Two parallel pipes carry the fabric roof of a yard vehicle; 100 are needed a year. Each lies in two saddle clamps for 28 mm pipe, and measured from the front clamp the second is at 410 mm, while three roof bows rest on the pipe at -20, 210 and 660 mm, on supports that are welded to both. Each bow may load it with 150 N, up or down, the ends should be closable with standard plugs, and the roof's cloth leaves room from -90 to 730 mm, out in the rain.

The clamps set the outside at 28 mm, so what I choose is wall, length and finish. The hard spot is the rear clamp, with the last bow 250 mm beyond it: 150 × 250 = 37.5 N m. With a 1.5 mm wall the section modulus is 785 mm³, and the stress 48 N/mm². S235 has plenty in hand, and thicker tube would only put weight high up.

The pipe is 790 mm long, from -75 to 715 mm, so it runs on 55 mm past the outer bows and stays under the cloth with its plugs in.

It is sawn square and has no holes: clamps and bow supports can be slid to their places, and water finds no way in. Zinc plating protects it, and is done after the bows and their supports are welded on, before the plugs go in: welding a plated pipe would burn the zinc off around the joints, and its fumes harm the welder.

CAD program (CadQuery, mm):

```python
"""Canopy pipe, along y to the rear. y is counted from the vehicle's datum: the front clamp, the brief's zero, lies at y = 580."""

import cadquery as cq

PIPE_D = 28
PIPE_SPAN = (505, 1295)

# The normal of XZ is -y, so the pipe is extruded by a negative length.
result = (
    cq.Workplane("XZ", origin=(0, PIPE_SPAN[0], 0))
    .circle(PIPE_D / 2)
    .circle((PIPE_D - 3) / 2)
    .extrude(-(PIPE_SPAN[1] - PIPE_SPAN[0]))
)
```
